- This part forms the floor and the two cross walls of a housing on the side of a robot's body. A steering actuator hangs inside.
- Datum: the body's flat side is x = 0, the housing's middle y = 0, its underside z = 0.
- Roof: a welded plate, 192 (x) × 172 (y) mm, underside at z = 152. A 2 mm plate closes the outer end, flush with the roof's edge.
- Actuator: axis at x = 131, lowest point z = 9. Its two plugs face the body at x = 92, z = 20 and 39, and must be reached from below.
- Cover below: 140 mm square, centred on x = 95, M4 screws on a 124 mm square.
- Wheel cables: one M22 socket in each cross wall, x = 26, z = 89.
- Load: 3.3 kN along y, on a line at x = 176.
- The same part must fit left and right. 200 a year.

One folded U gives floor and both walls with two bends and leaves no seam along the bottom. I use 2 mm S235, laser cut, folded and welded to the body, roof and end plate. It is 190 mm long, so the end plate brings it to 192.

The steering force tries to swing the housing round: 3.3 kN × 176 mm, taken by walls 170 mm apart, is 3.4 kN in each. Over 152 × 2 mm that is 11 MPa even without the roof's help.

The floor has a 108 mm square opening with 12 mm corners, centred on x = 95 like the cover, through which a hand reaches the plugs. Four 5.4 mm holes round it take clinch nuts for the cover. Each wall has a 22.3 mm hole for its socket. Both walls are alike, so turning the part by 180° makes the other side's.

The model, in CadQuery:

```python
"""Pod wall. Floor, near and far wall in one fold."""

import cadquery as cq

BOX_W = 320
FLOOR_Z = 139
POD_OUT, POD_L, POD_TOP_Z, POD_TOP_T, POD_T = 192, 172, 295, 4, 2
WHEEL_SOCKET_X, WHEEL_SOCKET_Z = 186, 228  # the wheel cables plug into each pod's near and far wall
POD_COVER_X, POD_COVER, POD_OPENING = 95, 140, 108  # under each pod, for the servo's plugs
POD_COVER_HOLES = [(i * (POD_COVER / 2 - 8), j * (POD_COVER / 2 - 8)) for i in (-1, 1) for j in (-1, 1)]
CLINCH = {4: (7.9, 2, 5.4), 6: (11, 4, 8.7)}  # body, height, shank
HOLE_22 = 22.3


def block(width, z, radius):
    """A block from z up to the top of the walls, with its two lower long edges rounded."""
    return (
        cq.Workplane("XY", origin=(0, 0, z))
        .box(POD_OUT - POD_T, width, POD_WALL_H - z, centered=(False, True, False))
        .edges("|X and <Z")
        .fillet(radius)
    )


POD_WALL_H = POD_TOP_Z - POD_TOP_T - FLOOR_Z

p = block(POD_L, 0, 2 * POD_T).cut(block(POD_L - 2 * POD_T, POD_T, POD_T))

floor = cq.Workplane("XY", origin=(POD_COVER_X, 0, 0))
opening = floor.rect(POD_OPENING, POD_OPENING).extrude(POD_T).edges("|Z").fillet(12)
cover_holes = floor.pushPoints(POD_COVER_HOLES).circle(CLINCH[4][2] / 2).extrude(POD_T)
wheel_sockets = (
    cq.Workplane("XZ", origin=(WHEEL_SOCKET_X - BOX_W / 2, 0, WHEEL_SOCKET_Z - FLOOR_Z))
    .circle(HOLE_22 / 2)
    .extrude(POD_L / 2, both=True)
)

result = p.cut(opening).cut(cover_holes).cut(wheel_sockets)
```
